- Housing, cylinder and jaw guide of an air gripper. z runs from its front face to the robot wrist; jaws slide along y.
- Jaws: 8 mm wide; flange 13.7 mm wide, z 7.04 to 10.96; outer ends travel from y 26 to 30.2.
- Wedge head: 23.93 mm diameter, 4.75 high, front at z 2.3 to 7.55; 9.93 mm rod behind, sealed by a 9.8 × 1.9 O-ring.
- Piston: for a 32 mm bore, front face z 19.75 to 25.
- Cap: 31.9 mm spigot, 33.9 mm flange at z 37.2 to 38.55, then a 34 mm internal retaining ring.
- Wrist: 34 × 2 mm spigot; 44 mm circle with M5 screws from behind or M4 from the front, 30° off x, and 4 mm dowels on y.
- Cover: 28 × 32 × 2 mm, flush; M2.5 screws on a 29 mm circle, 50° off x.
- Two M5 air fittings, 0.7 MPa.
- Switch grooves: 4.7 mm mouth, 6 inside, 4.7 deep.
- 1,500 yearly.

The switch grooves run the full length, and 1,500 bodies a year pay for a die, so the blank is a 6061-T6 extrusion. Flats and crowned sides come with it. It is sawn, turned from both ends and milled.

- The cylinder end is turned to 54 mm. The jaw end keeps its 60 mm section for 14.5 mm, which supports the flanges near the tips.
- The T-slot neck is cut 8.075 mm wide. Hard anodising of 25 µm leaves 0.05 mm of play on an 8 mm jaw and gives a hard sliding face.
- The wrist face allows for that coating, which closes a bore by 0.025 mm. Cut to plain size and coated, a 4 mm H7 dowel hole would end at 3.975 to 3.987 mm and a 34 mm recess at 33.975 mm, too tight for the dowels and a full 34 mm spigot. So the recess is cut 34.025 mm and ends at 34 mm, and the dowel holes are plugged during anodising and keep their reamed 4.000 to 4.012 mm.
- The coating takes 4 × 0.0125 = 0.05 mm off the pitch diameter of the threads, so they are tapped over size, to 7G.
- The thinnest cylinder wall is 2.5 mm, at the rear port's floor: 0.7 × 16 / 2.5 = 4.5 MPa.
- Each mounting hole is drilled 4.3 mm right through and tapped M5 for 10 mm at the rear, so an M4 screw also passes. Notches 6 mm high take the M4 heads.
- The front air passage rises through the cylinder floor, where no seal crosses it.

CAD program (CadQuery, mm):

```python
"""Body."""

from math import cos, radians, sin, tan
import cadquery as cq

BORE = 32
ROD_D = 10
EDGE = 0.3  # broken edges and lead-ins
THREAD_LEAD = 0.15  # countersink beyond a thread's major diameter
POINT = 140  # drill point
COAT_UM = 25
COAT_ROOM = COAT_UM / 1000
RUN_PLAY = 0.05  # left after anodising
GUIDE_PLAY = RUN_PLAY + COAT_ROOM
BODY_H = 42
BODY_D = 54
GUIDE_D, GUIDE_H = 60, 14.5  # the jaw end keeps the full extruded section
LEDGE_R = 1
RIM_EDGE = 0.25
FLATS = 50  # across the four flats
FLAT_ANGLE = 45
WAIST, WAIST_R = 49, 38  # across the two crowned sides
SWITCH_MOUTH, SWITCH_W, SWITCH_DEPTH = 4.7, 6, 4.7  # undercut grooves for the switches
SWITCH_LIP, SWITCH_SIDE, SWITCH_R = 0.9, 2.4, 0.4
SWITCH_SHIFT = 4.4  # of the two grooves in the flats, toward the jaw line
JAW_W = 8  # fingers locate on this width, +0/-0.015
NECK_W, NECK_H = JAW_W + GUIDE_PLAY, 7  # T-slot
SLOT_W, SLOT_H = 14, 4
SLOT_EDGE = 0.6  # clears the root of the jaw's flange
SLOT_ROOF = NECK_H + SLOT_H
POCKET_D, POCKET_H = 24, 12.6  # bore that guides the wedge head
FLOOR = 19.75  # of the cylinder
ROD_LEAD = 0.8  # of the rod guide, for the rod entering from the front
ROD_GROOVE_D, ROD_GROOVE_W, ROD_GROOVE_LIP = 13, 2.5, 0.8  # JIS B 2401 P10 gland, behind the land
ROD_GROOVE_Z = FLOOR - ROD_GROOVE_LIP - ROD_GROOVE_W / 2
RECESS_D, RECESS_DEPTH, RECESS_LEAD = 34 + COAT_ROOM, 2.25, 0.5  # as cut; anodised, it locates on the wrist's 34 mm spigot
RING_GROOVE_D, RING_GROOVE_W = 35.7, 1.35  # JIS B 2804 groove for a 34 mm bore
CAP_SEAT = 37
BORE_LEAD, LEAD_ANGLE = 0.7, 30  # for the seals
MOUNT_PCD, MOUNT_ANGLE = 44, 30  # wrist face: 4 x M5 from the rear, or 4 x M4 through from the front
MOUNT_M, MOUNT_DEPTH, MOUNT_DRILL = 5, 10, 4.3  # the drill is also ISO 273 close clearance for M4
NOTCH_W, NOTCH_H = 8, 6  # for ISO 4762 M4 heads
DOWEL_D, DOWEL_DEPTH, DOWEL_DRILL, DOWEL_DRILL_DEPTH = 4, 4, 3.8, 4.6  # H7, for ISO 2338 4 mm dowels; plugged during anodising
PORT_M, PORT_DEPTH, PORT_DRILL, PORT_DRILL_DEPTH = 5, 5, 4.2, 6.5  # M5 x 0.8 air fittings
PORT_REAR, PORT_PITCH, PORT_SHIFT = 9, 16, 2
PORT_FACING = 180 + FLAT_ANGLE
PORTS = [BODY_H - PORT_REAR, BODY_H - PORT_REAR - PORT_PITCH]  # opening, closing
AIRWAY_D, AIRWAY_DEPTH = 1.2, 11
RISER_D, RISER_DEPTH = 2.5, 3.8  # from the floor down to the closing airway
COVER_W, COVER_L, COVER_T, COVER_CORNER = 28, 32, 2, 5
COVER_PLAY = 0.2  # all round, in its seat
SCREW_PCD, SCREW_ANGLE = 29, 50
SCREW_M = 2.5
SCREW_TAP_DEPTH, SCREW_DRILL, SCREW_DRILL_DEPTH = 5, 2.05, 6.4


def crosswise(pcd, angle):
    """Four places on a circle, that angle to each side of the x axis."""
    return [(pcd / 2 * cos(radians(a)), pcd / 2 * sin(radians(a))) for a in (angle, 180 - angle, 180 + angle, -angle)]


MOUNT_HOLES = crosswise(MOUNT_PCD, MOUNT_ANGLE)
SCREW_HOLES = crosswise(SCREW_PCD, SCREW_ANGLE)
DOWEL_HOLES = [(0, MOUNT_PCD / 2), (0, -MOUNT_PCD / 2)]
PORT_OUT = cq.Vector(cos(radians(PORT_FACING)), sin(radians(PORT_FACING)), 0)
PORT_ALONG = cq.Vector(-sin(radians(PORT_FACING)), cos(radians(PORT_FACING)), 0)
PORT_FLAT = cq.Plane(PORT_OUT * (FLATS / 2) + PORT_ALONG * PORT_SHIFT, PORT_ALONG, PORT_OUT)
RISER = PORT_FLAT.toWorldCoords((0, FLOOR, -AIRWAY_DEPTH))


def point_length(d):
    return d / 2 / tan(radians(POINT / 2))


def drilled(d, depth, sized=None, lead=0.0, pointed=True):
    """A hole from z = 0 downward, with its tapped or reamed length (size, depth) and its lead-in."""
    r = (sized[0] if sized else d) / 2
    outline = [(0, 0), (r + lead, 0)] + [(r, -lead)] * bool(lead)
    if sized:
        outline += [(r, -sized[1]), (d / 2, -sized[1])]
    outline += [(d / 2, -depth), (0, -depth - point_length(d) * pointed)]
    return cq.Workplane("XZ").polyline(outline).close().revolve(360, (0, 0, 0), (0, 1, 0)).val()


def placed(hole, plane, points):
    """The hole at each of the points, going down from the plane."""
    return cq.Workplane(plane).pushPoints(points).eachpoint(lambda loc: hole.moved(loc), True)


def mirrored(half):
    """A symmetrical outline from the points on its positive y side."""
    return half + [(x, -y) for x, y in reversed(half)]


def extruded_body():
    """The extruded profile."""
    groove = cq.Workplane("XY").polyline(mirrored([
        (1, SWITCH_MOUTH / 2), (-SWITCH_LIP, SWITCH_MOUTH / 2), (SWITCH_SIDE - SWITCH_DEPTH, SWITCH_W / 2),
        (-SWITCH_DEPTH, SWITCH_W / 2)])).close().extrude(BODY_H)
    blank = (
        cq.Workplane("XY").circle(GUIDE_D / 2).extrude(BODY_H)
        .intersect(cq.Workplane("XY").rect(FLATS, FLATS).extrude(BODY_H).rotate((0, 0, 0), (0, 0, 1), FLAT_ANGLE))
    )
    for side in (1, -1):
        blank = blank.intersect(
            cq.Workplane("XY").center(side * (WAIST / 2 - WAIST_R), 0).circle(WAIST_R).extrude(BODY_H))
    corners = [e.Center() for e in blank.edges("|Z").vals()]
    for x, y, angle in [(WAIST / 2, 0, 0), (WAIST / 2, 0, 180),
                        (FLATS / 2, SWITCH_SHIFT, FLAT_ANGLE), (FLATS / 2, -SWITCH_SHIFT, 180 - FLAT_ANGLE)]:
        blank = blank.cut(groove.translate((x, y, 0)).rotate((0, 0, 0), (0, 0, 1), angle))
    groove_edges = [e for e in blank.edges("|Z").vals() if all((e.Center() - c).Length > EDGE for c in corners)]
    return blank.newObject(groove_edges).fillet(SWITCH_R)


mount_hole = drilled(MOUNT_DRILL, BODY_H, (MOUNT_M, MOUNT_DEPTH), THREAD_LEAD)
dowel_hole = drilled(DOWEL_DRILL, DOWEL_DRILL_DEPTH, (DOWEL_D, DOWEL_DEPTH), EDGE)
screw_hole = drilled(SCREW_DRILL, SCREW_DRILL_DEPTH, (SCREW_M, SCREW_TAP_DEPTH))
port = drilled(PORT_DRILL, PORT_DRILL_DEPTH, (PORT_M, PORT_DEPTH), THREAD_LEAD, pointed=False)
airway, riser = drilled(AIRWAY_D, AIRWAY_DEPTH), drilled(RISER_D, RISER_DEPTH)

body = extruded_body()

# The cylinder end is turned down to a ledge
waste = (
    cq.Workplane("XZ")
    .moveTo(BODY_D / 2, GUIDE_H + BODY_H)
    .lineTo(BODY_D / 2, GUIDE_H + LEDGE_R)
    .tangentArcPoint((BODY_D / 2 + LEDGE_R, GUIDE_H), relative=False)
    .lineTo(GUIDE_D, GUIDE_H)
    .lineTo(GUIDE_D, GUIDE_H + BODY_H)
    .close()
    .revolve(360, (0, 0, 0), (0, 1, 0))
)
body = body.cut(waste)
body = body.faces(">Z").edges().chamfer(RIM_EDGE)

# Recess, ring groove, cap seat, cylinder, rod guide with its gland, and the wedge head's bore
bores = (
    cq.Workplane("XZ")
    .polyline([
        (0, BODY_H), (RECESS_D / 2 + RECESS_LEAD, BODY_H), (RECESS_D / 2, BODY_H - RECESS_LEAD), (RECESS_D / 2, CAP_SEAT),
        (BORE / 2 + BORE_LEAD * tan(radians(LEAD_ANGLE)), CAP_SEAT), (BORE / 2, CAP_SEAT - BORE_LEAD), (BORE / 2, FLOOR),
        (ROD_D / 2, FLOOR), (ROD_D / 2, POCKET_H + ROD_LEAD), (ROD_D / 2 + ROD_LEAD * tan(radians(LEAD_ANGLE)), POCKET_H),
        (POCKET_D / 2, POCKET_H), (POCKET_D / 2, COVER_T + EDGE), (POCKET_D / 2 + EDGE, COVER_T), (0, COVER_T)])
    .close()
    .revolve(360, (0, 0, 0), (0, 1, 0))
)
ring_groove = (
    cq.Workplane("XY", origin=(0, 0, BODY_H - RECESS_DEPTH - RING_GROOVE_W))
    .circle(RING_GROOVE_D / 2).extrude(RING_GROOVE_W)
)
rod_groove = (
    cq.Workplane("XY", origin=(0, 0, ROD_GROOVE_Z - ROD_GROOVE_W / 2))
    .circle(ROD_GROOVE_D / 2).extrude(ROD_GROOVE_W)
)
body = body.cut(bores).cut(ring_groove).cut(rod_groove)

# T-slot and the cover's seat
half_slot = [(NECK_W / 2, 0), (NECK_W / 2, NECK_H - SLOT_EDGE), (NECK_W / 2 + SLOT_EDGE, NECK_H),
             (SLOT_W / 2, NECK_H), (SLOT_W / 2, SLOT_ROOF)]
slot = (
    cq.Workplane("XZ")
    .polyline(half_slot + [(-x, z) for x, z in reversed(half_slot)])
    .close()
    .extrude(GUIDE_D, both=True)
)
seat = (
    cq.Workplane("XY")
    .rect(COVER_W + 2 * COVER_PLAY, COVER_L + 2 * COVER_PLAY)
    .extrude(COVER_T)
    .edges("|Z").fillet(COVER_CORNER + COVER_PLAY)
)
body = body.cut(slot).cut(seat)

# Notches for the bolt heads
notch = (
    cq.Workplane("XY")
    .center(MOUNT_PCD / 2 + NOTCH_W, 0)
    .slot2D(3 * NOTCH_W, NOTCH_W)
    .extrude(NOTCH_H)
)
for angle in (MOUNT_ANGLE, 180 - MOUNT_ANGLE, 180 + MOUNT_ANGLE, -MOUNT_ANGLE):
    body = body.cut(notch.rotate((0, 0, 0), (0, 0, 1), angle))

# Mounting, dowel and cover holes
rear = cq.Plane((0, 0, BODY_H), (1, 0, 0), (0, 0, 1))
cover_face = cq.Plane((0, 0, COVER_T), (1, 0, 0), (0, 0, -1))
body = (
    body
    .cut(placed(mount_hole, rear, MOUNT_HOLES))
    .cut(placed(dowel_hole, rear, DOWEL_HOLES))
    .cut(placed(screw_hole, cover_face, SCREW_HOLES))
)

# Air ports
port_places = [(0, z) for z in PORTS]
body = (
    body
    .cut(placed(port, PORT_FLAT, port_places))
    .cut(placed(airway, PORT_FLAT, port_places))
    .cut(cq.Workplane(obj=riser.moved(cq.Location(RISER))))
)

result = body
```
